Each of a drone's four arms folds at its inner end, and this part joins the arm's tube to the hinge. Datum: centre of the hinge bolt; X along the open arm, Z along the bolt.

- Hinge: 10 mm bolt in flanged bushes, 12 mm outside with 1 mm flanges, between fork ears 66 mm apart.
- Open stop: the ears' end faces at X 46, Y 10 to 77, Z ±33 to ±37.5.
- Tube: 50 mm outside, 46 inside, axis at Y 20. An 18 mm cable bundle enters it from the hinge.
- Lock: a roller 39.9 mm long on an M6 bolt at X 76, Y 68.3, pulled toward the hinge with up to 2.2 kN.
- Position sensor: two M3 screws at X 108, Z ±8.5, seat at Y 49.

The rotors lift 400 N at X 785, nearly along Z. Outdoors, with pesticides; 80,000 a year.

The lift makes 400 × 0.785 = 314 N m at the hinge. The pulled ear and the opposite stop share it across about 64 mm, so each carries roughly 5 kN. On a 12 mm bore in an ear 4.9 mm thick, that is 85 MPa of bearing pressure.

I die-cast the part in A380, because ears, stop flange, tube sleeve and roller lugs come out as one piece. Only the working faces are machined: the outsides of the ears to 63.8 mm, which leaves 0.1 mm a side with the bushes in, the tube socket, and the faces of the roller lugs. The pivots are reamed in line.

The tube is bonded over 70 mm in a 50.1 mm bore, with two rivets to hold it if the bond fails. A 45 mm throat lets the cables through. The stop flange spreads to Z ±38, 0.5 mm past the outer faces of the fork's ears, so it covers their full thickness.

The hinge ears peak at an estimated 140 MPa against a yield of about 160, so fatigue has to be tested.

The model, in CadQuery:

```python
"""Arm root."""

import math
import cadquery as cq

SIDES = (-1, 1)
MOULD_DRAFT = 1
BOSS_DRAFT = 3
TUBE_OFFSET = 20
BUSH_D = 12
CHEEK_IN, CHEEK_OUT, CHEEK_R, CHEEK_DRAFT, STOP_X, ROOT_FLANGE, ROOT_END, TUBE_START = 26, 31.9, 14, 1.3, 46, 6, 126, 56
FLANGE_Y, FLANGE_Z, SLEEVE_R, ROOT_THROAT = (-17, 52), 38, 29.5, 45
LOCK_Y = 66
CATCH_X = 76
CATCH_EAR = (20, 24.5)
CATCH_FACE = (67, 50, 9)
CATCH_Y = LOCK_Y + 1.5  # the roller's centre, outside the lock's line of pull at LOCK_Y, so that load holds the lock shut
ROLLER_BORE = 6.1
ECCENTRIC = 0.8
DETECTOR_X = 108
DETECTOR_SCREW = 8.5
DETECTOR_PAD = (49.9, 27, 114)
TUBE_D = 50
GLUE_GAP = 0.1
RIVET_HOLE = 4.9
RIVET_SEAT = 29.1
ROOT_RIVET = 70


def tan(angle):
    return math.tan(math.radians(angle))


def cross_bore(x, y, across, d):
    """A cutter along Z, right through a width that is centred on the XY plane."""
    return cq.Workplane("XY", origin=(x, y, -across / 2 - 1)).circle(d / 2).extrude(across + 2)


def lug(plan, inner, outer, tip, slope):
    """A flat lug that grows out of the root's flange, thinning toward its tip."""
    fall = abs(tip - STOP_X) * tan(slope) * math.copysign(1, outer)
    body = cq.Workplane("XY", origin=(0, 0, -50)).polyline([p[:2] for p in plan]).close().extrude(100)
    for x, y, radius in (p for p in plan if len(p) > 2):
        body = body.edges(cq.selectors.NearestToPointSelector((x, y, 0))).fillet(radius)
    side_view = (
        cq.Workplane("XZ", origin=(0, 100, 0))
        .polyline([(STOP_X, inner), (tip, inner + fall), (tip, outer - fall), (STOP_X, outer)])
        .close()
        .extrude(200)
    )
    return body.intersect(side_view)


def root_casting():
    top, wide, end = DETECTOR_PAD
    length = ROOT_END - STOP_X
    flange = cq.Sketch().rect(FLANGE_Y[1] - FLANGE_Y[0], 2 * FLANGE_Z).vertices().fillet(4)
    root = (
        cq.Workplane("YZ", origin=(STOP_X, sum(FLANGE_Y) / 2, 0))
        .placeSketch(flange)
        .extrude(ROOT_FLANGE, taper=BOSS_DRAFT)
    )
    sleeve = cq.Solid.makeCone(
        SLEEVE_R, SLEEVE_R - length * tan(MOULD_DRAFT), length, cq.Vector(STOP_X, TUBE_OFFSET, 0), cq.Vector(1, 0, 0)
    )
    pad = cq.Workplane("YZ", origin=(STOP_X, top - 6, 0)).rect(12, wide).extrude(end - STOP_X, taper=MOULD_DRAFT)
    root = root.union(cq.Workplane(obj=sleeve)).union(pad)
    for side in SIDES:
        root = root.union(
            lug(
                [(STOP_X, FLANGE_Y[0] + 1), (STOP_X, 46), (10, 28, 20), (-CHEEK_R, 7, CHEEK_R), (-CHEEK_R, -CHEEK_R, CHEEK_R)],
                side * CHEEK_IN, side * (CHEEK_OUT + 1.6), -CHEEK_R - 1, CHEEK_DRAFT,
            )
        )
        root = root.union(
            lug(
                [(STOP_X, 32), (CATCH_X + 12, 34), (CATCH_X + 8, CATCH_Y + 8, 8), (STOP_X, CATCH_Y + 9.5)],
                side * (CATCH_EAR[0] - 1.5), side * (CATCH_EAR[1] + 1.5), CATCH_X + 13, 1.6,
            )
        )
    return root


root = root_casting()

# drafted throat, tube socket and its chamfered mouth
throat_r, socket_r = ROOT_THROAT / 2, (TUBE_D + GLUE_GAP) / 2
socket = (
    cq.Workplane("XY", origin=(0, TUBE_OFFSET, 0))
    .polyline([
        (STOP_X, 0),
        (STOP_X, throat_r),
        (TUBE_START, throat_r + (TUBE_START - STOP_X) * tan(3)),
        (TUBE_START, socket_r),
        (ROOT_END - 0.5, socket_r),
        (ROOT_END, socket_r + 0.5),
        (ROOT_END, 0),
    ])
    .close()
    .revolve(360, (0, 0, 0), (1, 0, 0))
)
root = root.cut(socket)

# outer faces of the cheeks
for side in SIDES:
    root = root.cut(
        cq.Workplane("XY")
        .box(STOP_X + 20, 90, 40 - CHEEK_OUT)
        .translate(((STOP_X - 20) / 2, 15, side * (CHEEK_OUT + 40) / 2))
    )

# both faces of the catch's ears
start, foot, corner = CATCH_FACE
root = root.cut(
    cq.Workplane("YZ", origin=(start, foot + 25, 0))
    .rarray(1, sum(CATCH_EAR), 1, 3)
    .rect(50, 2 * CATCH_EAR[0])
    .extrude(30)
    .edges("|X")
    .fillet(corner)
)

root = root.cut(cross_bore(0, 0, 2 * CHEEK_OUT, BUSH_D))
root = root.cut(cross_bore(CATCH_X, CATCH_Y + ECCENTRIC, 2 * CATCH_EAR[1], ROLLER_BORE))
root = root.cut(cross_bore(ROOT_RIVET, TUBE_OFFSET, 2 * RIVET_SEAT, RIVET_HOLE))

# detector screws, square to the drafted pad
draft = math.radians(MOULD_DRAFT)
detector = cq.Plane(
    origin=(DETECTOR_X, DETECTOR_PAD[0] - (DETECTOR_X - STOP_X) * tan(MOULD_DRAFT), 0),
    xDir=(0, 0, 1),
    normal=(math.sin(draft), math.cos(draft), 0),
)
root = root.cut(
    cq.Workplane(detector)
    .workplane(offset=-7.5)
    .pushPoints([(-DETECTOR_SCREW, 0), (DETECTOR_SCREW, 0)])
    .circle(3 / 2)
    .extrude(8.5)
)

result = root
```
